Between the side skirt and the nose of our cart's black body there is a gap on the right that needs a rounded corner. It also has to hold those two panels together. x runs back from mid-wheelbase, z up from the ground, y to the right.

The skirt, 3 mm sheet, ends 0.4 short of a line through x, z = (-399, 250), (-428, 292), (-463, 370) and (-478, 440), at y = 352 to 366. The nose, also 3 mm, starts 39 to 41 further out, square to that line in side view, and 23 to 27 further in. The corner's surface should leave the skirt smoothly. It ends at z = 250, level with the skirt's lower edge there. A light cover begins at 440.

It will be bumped by bags and door frames, in sun and rain. Just 20 a year.

The surface curves two ways and tapers along its height, and the panels need something behind them to be glued to. A formed sheet could follow the curve but not carry those flanges. Sintered PA12 gives both in one piece, without a tool, which suits 20 a year. Filled and painted, it matches its neighbours.

The corner itself is about 6.5 thick, because it takes the knocks. Along each edge a wing 20 wide and 2.9 thick reaches behind the neighbouring panel. The wings are set back 3.1, the sheet's 3 mm and 0.1 of glue, so the outside comes flush with the skirt's. The nose is crowned, and at the seam its edge stands 0.7 proud of the corner's rim. That edge must be rounded to R 1 before painting, or bags will catch on it.

A 0.8 seam remains beside the nose, where small errors of the formed panel can hide. Beside the skirt it is 0.4. The lower end is trimmed level at 250.

CAD program (CadQuery, mm):

```python
"""Right front corner."""

import math
import cadquery as cq

WALL = 3  # all panels
BOND = 0.1  # glue line behind a panel
SEAM = 0.8  # gap between two panels
HALF_WIDTH, WAIST_Z = 366, 445  # the flank is two arcs that meet at its widest line
UPPER_R, LOWER_R = 1080, 1400  # the flanks are bent one way only
ARCH = [
    (-372, 215, 38, 22, 22), (-428, 292, 38, 21, 22), (-463, 370, 39, 19, 23), (-478, 440, 40, 18, 24),
    (-480, 535, 40, 18, 22), (-471, 630, 39, 19, 19), (-458, 686, 38, 21, 16), (-439, 719, 37, 23, 14),
    (-402, 738, 36, 24, 12), (-330, 753, 35, 24, 11), (-230, 769, 35, 24, 10), (-50, 791, 35, 24, 10),
    (110, 801, 35, 24, 10), (190, 798, 35, 25, 10), (255, 777, 36, 28, 11), (308, 722, 37, 31, 12),
    (359, 598, 38, 30, 12), (389, 445, 39, 26, 12), (391, 320, 39, 24, 12), (372, 140, 39, 22, 12),
]
CROWN_SPAN = 350
CORNER_FULL = 0.6  # how far the corner follows the flank before it turns in
BREAK_Z = 440
CHIN_Z = 250  # lower edge of the nose
WING = 20  # width of the corner's bonding wings


def spread(start, end, step):
    """Even values from start to end, about step apart."""
    count = max(round(abs(end - start) / step), 2)
    return [start + (end - start) * k / count for k in range(count + 1)]


def solve(function, low, high):
    """Where a function passes zero between low and high."""
    below = function(low) < 0
    for _ in range(32):
        middle = (low + high) / 2
        low, high = (middle, high) if (function(middle) < 0) == below else (low, middle)
    return middle


def smooth(rows):
    """A natural cubic spline through rows that begin with x, z: its length, and the row at any distance along it."""
    steps = [math.dist(a[:2], b[:2]) for a, b in zip(rows, rows[1:])]
    knots = [0]
    for step in steps:
        knots.append(knots[-1] + step)
    columns = []
    for values in zip(*rows):
        bends = [0.0] * len(rows)
        for _ in range(40):
            for k, (a, b) in enumerate(zip(steps, steps[1:]), 1):
                kink = (values[k + 1] - values[k]) / b - (values[k] - values[k - 1]) / a
                bends[k] = (6 * kink - a * bends[k - 1] - b * bends[k + 1]) / (2 * (a + b))
        columns.append((values, bends))

    def row(s):
        k = sum(knot <= s for knot in knots[1:-1])
        t = (s - knots[k]) / steps[k]
        return [v[k] * (1 - t) + v[k + 1] * t + (m[k] * ((1 - t) ** 3 - 1 + t) + m[k + 1] * (t**3 - t)) * steps[k] ** 2 / 6 for v, m in columns]

    return knots[-1], row


def outward(row, s):
    """The outward normal of a side-view curve that runs from front to rear."""
    a, b = row(s - 0.5), row(s + 0.5)
    return cq.Vector(a[1] - b[1], 0, b[0] - a[0]).normalized()


def closed(*runs):
    """A closed wire: each run of evenly spaced points is a spline, and lines close the gaps between runs."""
    edges = []
    for run, following in zip(runs, runs[1:] + runs[:1]):
        if len(run) > 1:
            edges.append(cq.Edge.makeSpline(run, parameters=list(range(len(run)))))
        if (following[0] - run[-1]).Length > 1e-4:
            edges.append(cq.Edge.makeLine(run[-1], following[0]))
    return cq.Wire.assembleEdges(edges)


ARCH_LENGTH, arch = smooth(ARCH)
CREST = solve(lambda s: arch(s)[0] - 110, ARCH_LENGTH / 3, ARCH_LENGTH * 2 / 3)
FRONT_BREAK = solve(lambda s: arch(s)[1] - BREAK_Z, 0, CREST)


def flank_y(z, inset=0):
    radius = UPPER_R if z > WAIST_Z else LOWER_R
    return HALF_WIDTH - radius + math.sqrt((radius - inset) ** 2 - (z - WAIST_Z) ** 2)


def place(s, out, y):
    """The point at station s of the arch, out from the flank's edge, at y."""
    x, z = arch(s)[:2]
    return cq.Vector(x, y, z) + outward(arch, s) * out


def on_flank(s, out, inset=0):
    return place(s, out, flank_y(place(s, out, 0).z, inset))


def on_corner(s, out, inset=0):
    """The rounded corner between flank and middle panels; the light covers are part of it."""
    _, z, width, drop, _ = arch(s)
    lean = on_flank(s, 0.5).y - on_flank(s, -0.5).y
    knee_out, knee_y = CORNER_FULL * width, CORNER_FULL * width * lean

    def point(u):
        along_out, along_y = (1 - 2 * u) * knee_out + u * width, (1 - 2 * u) * knee_y - u * drop
        scale = inset / math.hypot(along_out, along_y)
        return 2 * u * (1 - u) * knee_out + u * u * width + along_y * scale, 2 * u * (1 - u) * knee_y - u * u * drop - along_out * scale

    return place(s, out, flank_y(z) + point(solve(lambda u: point(u)[0] - out, -0.3, 2))[1])


def middle_out(s, y, inset=0):
    _, z, width, drop, crown = arch(s)
    return width + crown * ((flank_y(z) - drop) ** 2 - y * y) / CROWN_SPAN**2 - inset


def on_middle(s, y, inset=0):
    """The crowned surface of nose, front, shoulders, rear and tail."""
    return place(s, middle_out(s, y, inset), y)


def middle_half(s):
    """Half the width of the middle panels, which end at the rim of the corners."""
    return on_corner(s, arch(s)[2], WALL).y - SEAM


def corner_run(s, start, end, inset):
    return [on_corner(s, start + (end - start) * k / 6, inset) for k in range(7)]


def wings(s):
    """Where the corner lies behind the flank and behind the middle panel."""
    glue, back, y = WALL + BOND, 2 * WALL, middle_half(s)
    flank = [on_flank(s, 0, back), on_flank(s, -WING, back), on_flank(s, -WING, glue), on_flank(s, 0, glue)]
    middle = [on_middle(s, y, glue), on_middle(s, y - WING, glue), on_middle(s, y - WING, back), on_middle(s, y, back)]
    return flank, middle


def corner_post(start, end):
    """The black corner under a light cover, with wings behind skirt and nose or tail."""
    def section(s):
        width, (flank, middle) = arch(s)[2], wings(s)
        rim = [place(s, width, middle_half(s) + SEAM), place(s, middle_out(s, middle_half(s), WALL + BOND), middle_half(s) + SEAM)]
        inside = corner_run(s, middle_out(s, middle_half(s), 2 * WALL) - 3, 3, 2 * WALL + 0.5)
        return closed(corner_run(s, 0, width, 0), *([p] for p in rim + middle[1:]), inside, *([p] for p in flank))

    return cq.Solid.makeLoft([section(s) for s in spread(start, end, 14)])


def make_right_front_corner():
    # The black lower body is bonded from nose, tail, skirts and four corners, with a seam beside each corner
    below_chin = cq.Workplane("XY", origin=(-600, 0, 0)).box(440, 1000, CHIN_Z, centered=(False, True, False))
    return cq.Workplane(obj=corner_post(10, FRONT_BREAK)).cut(below_chin)


result = make_right_front_corner()
```
